The rear ball bearing of a motor, 47 mm outside and 14 mm wide, must slide along the axis as shaft and body warm, but it sits in an aluminium boss that would wear and open up. This piece lines that boss, which is 62 mm outside and can be bored to suit provided 4 mm of wall remains; from the boss's front end the lining's room is 17 mm deep to a ledge, the bearing lies from 1 to 15 mm, and a 46 mm wave washer fills the rest. The bearing brings 132 N across the axis at about 75 °C, and 3,000 are needed a year.

An aluminium bore at 75 °C would grow 11.5 × 10⁻⁶ × 47 × 55 = 0.03 mm more than the bearing, and the ring would creep and wear it. Steel grows with the ring, so the sliding fit opens by only about 0.01 mm, as the warm boss eases its grip on the sleeve. I choose C45 and turn it from tube.

The outside is 53.09 mm for a 53 mm bore in the boss. That leaves the boss 4.5 mm and the sleeve a finished wall of 3 mm. It is shrunk in at least 0.05 mm tight; warmth takes about 0.03 mm of that, and the rest holds it.

In a sleeve turned straight to 47 mm the bearing would not slide. At 0.09 mm tight the boss squeezes the sleeve with 12.7 MPa, which closes its 47 mm bore by 2 × 12.7 × 53² × 47 / (210,000 × (53² − 47²)) = 0.027 mm, more than the play of a sliding fit. So I turn the bore to 46.7 mm, and it is bored out to 47 H6 with the sleeve in the boss.

The length fills the 17 mm room, so one plain bore guides both bearing and wave washer. All four edges have the same 0.5 mm chamfer, which lets the sleeve go in either way round. Boring out leaves about 0.34 mm of it at the ends of the bore, enough to lead the bearing in.

The model, in build123d:

```python
"""Bearing sleeve. The floating bearing slides in steel; the sleeve goes in either way round."""

from build123d import *

LEAD_IN = 0.5
SLEEVE_FIT = 0.09               # steel sleeve in the rear housing: 0.05 at the least, of which 75 C take 0.03
SPIGOT = 8
FLANGE_T = 10
FLANGE_LAND = 3
FRAME_AT, FRAME_L = FLANGE_T + FLANGE_LAND, 197
REAR_BEARING = (20, 47, 14, 28.6)               # 6204
REAR_BEARING_AT = 203
HOUSING_AT = FRAME_AT + FRAME_L
SLEEVE_D = 53                                   # the steel seat of the floating bearing
BORE_STOCK = 0.3                # on the diameter: bored out to 47 H6 with the sleeve in the boss, whose grip closes the bore
WAVE_ROOM = 2
WAVE_AT = REAR_BEARING_AT + REAR_BEARING[2]
WAVE_SEAT = WAVE_AT + WAVE_ROOM - HOUSING_AT
SLEEVE_L = SPIGOT + WAVE_SEAT
outside = SLEEVE_D + SLEEVE_FIT
bore = REAR_BEARING[1] - BORE_STOCK
width = SLEEVE_L
edge = LEAD_IN

with BuildPart() as part:
    with BuildSketch():
        Circle(outside / 2)
        Circle(bore / 2, mode=Mode.SUBTRACT)
    extrude(amount=width)
    if edge:
        chamfer(part.edges().filter_by(GeomType.CIRCLE), edge)

result = part.part
```
